We need a holder for the battery inside the tubular forearm of a demonstration hand. Datum: tube axis at its foot, z up, y toward the push buttons.

- Tube: 51 mm bore, with a shoulder at z = 140 that narrows it to 47.2.
- Base cap: floor at z = 2. Its rim has a slot on each side, 1.9 mm wide, centred on y = −2.2.
- Battery: 98 g, 37.6 × 19 × 68 mm with rounded sides, upright from z = 64, on the −y side.
- Charger board: 32 mm wide, z = 7 to 55.5, y = −17.4 to −19. Its leads fold in behind it and must pass.
- Buttons: reach in to y = 8 near z = 126, and are up to 21 mm wide over their nuts.

The wrist lead must be tied to the holder behind the battery. Nothing may rattle or tip when the forearm is handled. Dry, indoors. We build 1,000 a year.

The tube already has a stop at each end, so the cradle needs no screws. It is 137.6 mm high between cap and shoulder, which leaves 0.4 mm free.

A flat spine 1.6 mm thick carries everything. Below the pack it splits into two legs 6.6 mm wide. The 37 mm opening between them passes the charger's leads, and the legs' pointed feet find the cap's slots. Two cheeks, 37.8 mm apart, and shelves above and below box the pack in. On the other side two fins reach 13 mm toward the far wall, beside the power button, and keep the spine from tipping. A small bridge with a window under it takes the cable tie.

Without foam the cradle rattles: it can move 0.4 mm along the tube and up to 0.5 mm across it, and the pack's box is open toward the tube's wall. So foam tape, at most 0.4 mm thick, holds the pack to the spine, and a strip of soft foam rubber, 10 mm wide and 5 mm thick, runs down the middle of the pack's outer face. The gap to the tube there is 3.1 to 3.6 mm, which keeps the strip squeezed. Such foam takes at least 14 kPa to squeeze by a quarter, so 68 mm of strip press the cradle toward the far wall with some 9 N. At a friction of 0.5 that also holds 4.5 N along the tube, four times the weight of pack and cradle. Slide the cradle in with thin film over the strip, so that the foam doesn't catch, and then pull the film out.

The shelves stand 68.5 mm apart. At 68 mm, the pack's own height, they could come out too tight for it, as sintering varies by some 0.3 mm. The extra 0.5 mm leaves 0.2 to 0.8 mm free, in which the tape holds the pack still.

Shelves, fins and bridge stand on both faces, but all draw square to the spine, and the bridge's window opens through it, so a plain two-part mould without slides would do. Sintered PA12 needs no mould, and is tough enough for 98 g. At 1,000 a year the mould may still pay, so compare prices for both before ordering. Building it on its long edge keeps the spine flat.

CAD program (CadQuery, mm):

```python
"""Battery cradle. A spine on two legs, with shelves and cheeks round the pack and two fins against the far wall; trapped between cap and shoulder"""

import cadquery as cq

TUBE_H = 156
SOCKET_L = 16
CAP_TOP = 2
SPINE_Y, SPINE_T, SPINE_HALF, SPINE_TIE, BRIDGE_H, LEG_POINT = -3, 1.6, 25.1, (-13, 69), 3, 0.5
PACK_W = 37.6
PACK_H = 68
PACK_Z = 64
PACK_PLAY = 0.5  # between the shelves, as sintering varies; foam tape on the spine holds the pack


def bridge_window():
    """The way under the bridge that the wrist harness is tied to."""
    x, z = SPINE_TIE
    return (
        cq.Workplane("XY")
        .box(3.6, SPINE_T + BRIDGE_H - 1.2, 4.6, centered=(True, False, True))
        .translate((x, SPINE_Y, z))
    )


top, side = TUBE_H - SOCKET_L - 0.4, PACK_W / 2 + 0.1

spine = (
    cq.Workplane("XZ", origin=(0, SPINE_Y, 0))
    .polyline([
        (-SPINE_HALF, CAP_TOP), (-18.5, CAP_TOP), (-18.5, PACK_Z - 5),
        (18.5, PACK_Z - 5), (18.5, CAP_TOP), (SPINE_HALF, CAP_TOP),
        (SPINE_HALF, top), (17, top), (17, top - 5),
        (-17, top - 5), (-17, top), (-SPINE_HALF, top),
    ])
    .close()
    .extrude(-SPINE_T)
)
spine = spine.edges("|Y").edges(">>Z[1]").fillet(6)
spine = spine.edges("|Y").edges(">>Z[-2]").fillet(2)
spine = spine.edges("|Y").edges(cq.selectors.BoxSelector((-18, -10, top - 1), (18, 10, top + 1))).fillet(1)
spine = spine.edges("|X").edges("<Z").chamfer(LEG_POINT)

bridge = (
    cq.Workplane("XZ", origin=(0, SPINE_Y + SPINE_T, 0))
    .center(*SPINE_TIE)
    .rect(2.6, 7)
    .extrude(-BRIDGE_H)
)
fins = (
    cq.Workplane("ZX", origin=(0, SPINE_Y + SPINE_T, 0))
    .pushPoints([(top - 16, -22), (top - 16, 22)])
    .rect(24, 1.4)
    .extrude(13, taper=1)
)
cheeks = (
    cq.Workplane("XZ", origin=(0, SPINE_Y, 0))
    .pushPoints([(s * (side + 0.75), 74) for s in (1, -1)])
    .rect(1.5, 128)
    .extrude(11, taper=1)
)
shelves = (
    cq.Workplane("XZ", origin=(0, SPINE_Y, 0))
    .pushPoints([(s * 10.5, z) for s in (1, -1) for z in (PACK_Z - 0.85, PACK_Z + PACK_H + PACK_PLAY + 0.85)])
    .rect(10, 1.7)
    .extrude(11, taper=1)
)

result = spine.union(bridge).cut(bridge_window()).union(fins).union(cheeks).union(shelves)
```
